The outlet of a fan is throttled by two flat blades, one above the other. Each turns on one of these parts.

Distances are from the middle of the duct.

- The duct is 500 mm wide inside, with 3 mm walls. Plastic bushes for a 16 mm shaft sit in both walls, with flanges 2 mm thick outside.
- The shaft is pushed in through the bushes from one side. Only then is the blade fitted, from inside the duct.
- The blade is a 2 mm sheet, 496 mm long and 136 wide, and must not slip round the shaft.
- On one side a flat lever, 4 mm thick, is fixed to the shaft between 265 and 269 mm.
- Shut, the blade takes 4.7 kPa from the fan: 4,700 x 0.5 x 0.14 m = 329 N, spread along the shaft.
- It is turned by hand, through 90 degrees.
- 120 a year.

Because the blade comes after the shaft, it has to be screwed on, and a flat sheet needs a flat seat. So I take 16 mm bright bar, which runs in the bushes as it is, saw it to 528 mm and mill one flat, 2 mm deep and 498 long. The flat also keeps the blade from slipping round.

Three M5 threads, at the middle and 190 mm to each side, take the blade's screws. They go right through the 14 mm that are left, so no tap has to stop in a blind hole.

The weakest section is at the middle screw. There the load causes 329 x 500 / 8 = 20,600 N mm, on about 186 mm³, or 111 N/mm². S235 bears that.

One end reaches 269 mm, flush with the lever's outer face, for a weld. The other stands 4 mm out of its bush. Shaft and lever are zinc plated together, since paint would bind in the bushes.

The model, in build123d:

```python
"""Damper shaft. z = 0 is the middle of the duct; the blade is screwed to a milled flat."""

from build123d import *

RIGHT = (1, 0, 0)
BACK = (0, 1, 0)
UP = (0, 0, 1)
HANGING = (Align.CENTER, Align.CENTER, Align.MAX)
WALL = 3
LUG_T = 4
OUTLET_W = 500
DAMPER_GAP = 2
DAMPER_SHAFT_D, DAMPER_FLAT, DAMPER_FLAT_L = 16, 6, OUTLET_W - DAMPER_GAP
DAMPER_SCREW, DAMPER_SCREWS = 5, (-190, 0, 190)
DAMPER_WALL, DAMPER_STAND, DAMPER_TAIL = OUTLET_W / 2 + WALL, 12, 6
CRANK_Z = DAMPER_WALL + DAMPER_STAND


def at(origin, z=UP, x=None):
    """A place whose z axis points along z; on an upright face its y axis points up."""
    return Location(Plane(origin, x_dir=x or (RIGHT if z[2] else (-z[1], z[0], 0)), z_dir=z))


with BuildPart() as part:
    with Locations((0, 0, CRANK_Z + LUG_T)):
        Cylinder(DAMPER_SHAFT_D / 2, CRANK_Z + LUG_T + DAMPER_WALL + DAMPER_TAIL, align=HANGING)
    with Locations((0, DAMPER_FLAT)):
        Box(DAMPER_SHAFT_D, DAMPER_SHAFT_D, DAMPER_FLAT_L, align=(Align.CENTER, Align.MIN, Align.CENTER), mode=Mode.SUBTRACT)
    with Locations(*(at((0, DAMPER_FLAT, z), BACK) for z in DAMPER_SCREWS)):
        Hole(DAMPER_SCREW / 2)

result = part.part
```
